A counter display rack for small goods needs a tray that holds ten packs upright in two rows of five, each pack 55 mm wide and 22 mm deep.

The tray spans two upright plates whose inner faces are 294.6 mm apart. Each plate has two 4.5 mm holes, 21 mm above the tray's underside and 10 mm in front of and behind its middle. M4 screws come from outside and reach 5.3 mm past the plate's inner face. Their nuts, 7 mm across flats and 3.2 mm thick, go inside the tray, held by a finger, and clamp with about 310 N. The next tray starts 53 mm further back and 41 mm higher.

Load is 15 N, with at most 1 mm of sag. The goods must show through, in window sun at 50 °C. Keep it under 100 g. Make 100,000 a year with one new forming tool.

At 100,000 a year a mould pays, so this is a one-piece open box injection moulded in clear acrylic, which keeps its colour in the sun.

The rim is 53 mm wide, filling the step, and 39 mm high, 2 mm below the next tray. Inside, 47.5 mm at the floor takes 44 mm of packs, and 284 mm between the nuts takes 275.

Walls and floor are 1.8 mm. As a channel beam they sag about 0.05 mm, and the tray weighs about 85 g; 2.5 mm walls would pass 100 g.

The walls lean 1.5 degrees at the sides and 2 at the ends to leave the mould. Clamped there, plate and nut would bear on one edge. So each hole has a pad outside, level with the rim, and a flat inside, 2.1 mm apart, so the screw ends flush with its nut. Above the nut the flat runs out into the wall, so the core can draw.

The model, in FreeCAD:

```python
"""Tray. Open box with two screw holes in each end; it bears on the panel with its rim and two pads."""

import math

import FreeCAD as App
import Part
from FreeCAD import Vector

WIDTH = 300  # over the side panels
PANEL_T = 2.7  # the light gauge of 3 mm acrylic sheet
TRAY_L, TRAY_W, TRAY_H = WIDTH - 2 * PANEL_T, 53, 39  # at the rim
WALL = 1.8
SIDE_DRAFT, END_DRAFT = 1.5, 2  # degrees, inside and outside alike
INNER_R = 1
OUTER_R = INNER_R + WALL
GATE_D, GATE_H = 4, 0.3  # stub of the sprue under the floor
HOLE_D = 4.5  # clearance for M4, ISO 273 medium
HOLE_PITCH, HOLE_Z = 20, 21
PAD_D, PAD_R = 11, 0.4  # outside each hole, level with the rim, for the panel
SEAT_D, SEAT_T = 9, 2.1  # the nut's flat, square to the screw, and the wall from there to the pad
SEAT_R, RUN_OUT_DRAFT = 0.4, 1  # the flat's rounded edge, and its lean above the nut
END_HOLES = [(side * HOLE_PITCH / 2, HOLE_Z) for side in (-1, 1)]
NUT_SEAT = TRAY_L / 2 - SEAT_T

X, Y, Z = Vector(1, 0, 0), Vector(0, 1, 0), Vector(0, 0, 1)


def prism(points, across, along, depth):
    """An upright outline, extruded by the depth to either side of the middle."""
    corners = [across * a + Z * z - along * depth for a, z in points]
    return Part.Face(Part.makePolygon(corners + corners[:1])).extrude(along * (2 * depth))


def below_rim(edge):
    return edge.CenterOfMass.z < TRAY_H - 0.01


def tapered_block(inset):
    """The tray's outer body, set in by so much at the walls and the floor."""

    def section(across, along, width, draft, depth):
        top = width / 2 - inset
        bottom = top - (TRAY_H - inset) * math.tan(math.radians(draft))
        points = [(-bottom, inset), (bottom, inset), (top, TRAY_H), (-top, TRAY_H)]
        return prism(points, across, along, depth)

    block = section(X, Y, TRAY_L, END_DRAFT, TRAY_W).common(section(Y, X, TRAY_W, SIDE_DRAFT, TRAY_L))
    block = block.removeSplitter()
    return block.makeFillet(OUTER_R - inset, [e for e in block.Edges if below_rim(e)])


def tray_room():
    """The inside of a tray. Above each nut its flat leans outward and runs out into the wall, so the core draws freely."""
    seat_top = HOLE_Z + SEAT_D / 2
    run_out = NUT_SEAT + (TRAY_H - seat_top) * math.tan(math.radians(RUN_OUT_DRAFT))
    profile = prism(
        [
            (-NUT_SEAT, 0),
            (NUT_SEAT, 0),
            (NUT_SEAT, seat_top),
            (run_out, TRAY_H),
            (-run_out, TRAY_H),
            (-NUT_SEAT, seat_top),
        ],
        X,
        Y,
        TRAY_W / 2,
    )
    seats = []
    for y, z in END_HOLES:
        x = -TRAY_L / 2
        top_left = Vector(x, y - SEAT_D / 2, TRAY_H)
        left = Vector(x, y - SEAT_D / 2, z)
        right = Vector(x, y + SEAT_D / 2, z)
        top_right = Vector(x, y + SEAT_D / 2, TRAY_H)
        outline = Part.Wire(
            [
                Part.LineSegment(top_left, left).toShape(),
                Part.Arc(left, Vector(x, y, z - SEAT_D / 2), right).toShape(),
                Part.LineSegment(right, top_right).toShape(),
                Part.LineSegment(top_right, top_left).toShape(),
            ]
        )
        slot = Part.Face(outline).extrude(X * TRAY_L)
        seat = profile.common(slot).removeSplitter()
        seats.append(seat.makeFillet(SEAT_R, [e for e in seat.Edges if isinstance(e.Curve, Part.Circle)]))
    return tapered_block(WALL).multiFuse(seats).removeSplitter()


def end_to_end(diameter):
    """Cylinders on the axes of the screws, over the whole length of the tray."""
    return [Part.makeCylinder(diameter / 2, TRAY_L, Vector(TRAY_L / 2, y, z), -X) for y, z in END_HOLES]


pads = end_to_end(PAD_D)
holes = end_to_end(HOLE_D)
gate = Part.makeCylinder(GATE_D / 2, GATE_H, Vector(0, 0, -GATE_H))

tray = tapered_block(0).multiFuse(pads).removeSplitter()
edges = [e for e in tray.Edges if not e.Degenerated]  # a rounded corner has an edge of no length at its pole
# where the pads meet the end walls
pad_edges = [e for e in edges if isinstance(e.Curve, Part.Ellipse) and below_rim(e)]
tray = tray.makeFillet(PAD_R, pad_edges)
tray = tray.cut(tray_room())
for hole in holes:
    tray = tray.cut(hole)
tray = tray.fuse(gate).removeSplitter()

result = tray
Part.show(result)
```
